Each of two small servo motors in a robot's forearm drives a toothed belt. This part fixes a motor to the forearm's web and lets the belt be tightened. Datum: the motor's axis; u along the forearm, v up.

- Motor: 60 mm square flange, pilot 50 mm and 3 mm high, four M4 screws on a 70 mm circle at 45°, put in from the motor's side.
- Web: a window 70 × 64 mm, with M4 threads at u = ±44 and v = −12 and 18 mm. Above the plate, the wall of the belt's pocket falls towards the wrist. On the tighter side of the forearm it stands at v = 32.8 mm where u is 30 mm towards the wrist, and at v = 28.1 mm where u is 54 mm.
- The belt runs from 5 mm above the web. Its pulley is 42 mm across and starts 3.5 mm above the web. Towards the wrist the belt falls by 14° on one side of the forearm and by 11.5° on the other; its two strands lie from 16.5 to 20.3 mm off its centreline.
- Adjustment: ±4 mm along u, with a place on each side to hook in a spring balance.
- Motor peak torque 3.8 N m, on a pulley of 19.1 mm pitch radius.
- One design for both sides of the forearm; 600 a year.

The space under the belt sets the thickness: 4 mm leaves 1 mm to the belt and still gives the motor's M4 screws a full 4 mm of thread. In S235 that is enough. The plate is laser-cut, drilled and tapped in a jig, and zinc plated.

The 50.3 mm hole centres the motor's pilot and also lets the 42 mm pulley dip into the plate. At 108 × 62 mm the plate bridges the window sideways, with 19 mm of overlap at each end. Its upper corners are cut off to clear the pocket's wall, by 1 mm with the motor 4 mm nearer the wrist.

Four slots, 4.5 mm wide with 8 mm between their end centres, give the ±4 mm. The belt's teeth carry 3.8/0.0191 = 199 N at peak. The plate has to hold the pull of both strands, which are tightened beforehand: with 199 N in each, that is 398 N. Four M4 button-head screws at some 3 kN each, with a friction of 0.15, hold 1.8 kN, so the setting stays. Their heads stand 2.2 mm above the plate, higher than the belt's lower edge, but they lie beside its strands, at least 1.5 mm clear. Two 4.5 mm holes at u = ±48 take the spring balance. The web closes them from behind, so the balance pulls by a 4 mm pin bent square, with a tip no longer than 4 mm, and not by a curved hook. The plate is the same to the left and right of the motor's axis, so one design serves both sides.

The model, in CadQuery:

```python
"""Motor plate."""

import cadquery as cq

CLEAR = {3: 3.4, 4: 4.5, 5: 5.5, 6: 6.6, 8: 9, 10: 11, 16: 18}

WRIST_MOTOR = {"pilot": 50, "pcd": 70, "screw": 4}

MOTOR_PLATE_T = 4
MOTOR_PLATE = [(-54, -31), (54, -31), (54, 24), (30, 31), (-30, 31), (-54, 24)]
CORNER_R = 4
MOTOR_PLATE_SLOTS, SLOT_TRAVEL = [(u, v) for u in (-44, 44) for v in (-12, 18)], 8
PULL_HOLES = [(-48, 3), (48, 3)]  # a spring balance hooks in here to set the belt's tension

plate = (
    cq.Workplane("XY")
    .polyline(MOTOR_PLATE)
    .close()
    .extrude(MOTOR_PLATE_T)
    .edges("|Z")
    .fillet(CORNER_R)
    .moveTo(0, 0)
    .circle(WRIST_MOTOR["pilot"] / 2 + 0.15)
    .cutThruAll()
    .pushPoints(MOTOR_PLATE_SLOTS)  # the belt is tightened in these
    .slot2D(SLOT_TRAVEL + CLEAR[4], CLEAR[4])
    .cutThruAll()
    .pushPoints(PULL_HOLES)
    .circle(CLEAR[4] / 2)
    .cutThruAll()
    .polarArray(WRIST_MOTOR["pcd"] / 2, 45, 360, 4)
    .circle(WRIST_MOTOR["screw"] / 2)
    .cutThruAll()
)

result = plate
```
